- Keeps a clock's winding ratchet from working outwards off its square, while leaving it free to turn.
- Datum: the winding arbor's axis and the outer face of the 2.5 mm brass plate it comes through.
- Ratchet: 18 mm across, 2 mm thick, its underside 0.1 mm above the plate.
- The arbor's square is 3.38 mm across flats and ends 9.5 mm above the plate. The key needs the outer 4.5 mm of it.
- Fixing point in the plate: 13.5 mm from the axis. It must come off for service.
- Room: 6 mm either side of the line from axis to fixing point, and out to 18.5 mm, where the plate ends. A gong passes 6.8 mm above the plate.
- Outward load: allow 5 N.
- Seen through the rear glass; indoor air.
- 600 a year, two to a clock.

This is a small bridge with one foot: a block on the plate and a tongue over the ratchet. I mill it from C360 brass bar, 8 mm wide and 4.5 high, so 5 mm of the square stays clear for the key.

The underside is cut away 2.3 mm deep as far as 10 mm from the axis. That leaves 0.2 mm above the ratchet and 1 mm beyond its teeth. The tongue reaches in to 4 mm, overlapping the ratchet by 5 mm but staying off the square's corners, which turn at 2.4 mm. It is 2.2 mm thick: 5 N at its tip gives 30 N mm on 6.5 mm³, under 5 MPa.

One M2 screw holds the foot, through a 2.2 mm hole with a 4.1 mm counterbore that sinks most of the head. The foot ends at 17 mm, inside the plate's edge, and the upright corners have a 2 mm radius.

The model, in FreeCAD:

```python
"""Ratchet cock."""

import FreeCAD as App
import Part
from FreeCAD import Vector

RATCHET_T = 2
COCK_W, COCK_H, COCK_TIP, COCK_STEP, COCK_SCREW, COCK_END = 8, 4.5, 4, 10, 13.5, 17
COCK_UNDER, COCK_SEAT, COCK_WELL = RATCHET_T + 0.3, COCK_H - 1.1, 4.1

cock = Part.makeBox(COCK_END - COCK_TIP, COCK_W, COCK_H, Vector(COCK_TIP, -COCK_W / 2, 0))
upright = [e for e in cock.Edges if e.BoundBox.ZLength > COCK_H / 2]
cock = cock.makeFillet(2, upright)

under = Part.makeBox(2 * COCK_STEP, 2 * COCK_W, COCK_UNDER, Vector(-COCK_STEP, -COCK_W, 0))
hole = Part.makeCylinder(2.2 / 2, COCK_H + 2, Vector(COCK_SCREW, 0, -1))
well = Part.makeCylinder(COCK_WELL / 2, COCK_H - COCK_SEAT + 1, Vector(COCK_SCREW, 0, COCK_SEAT))
cock = cock.cut(under).cut(hole).cut(well).removeSplitter()

result = cock
Part.show(result)
```
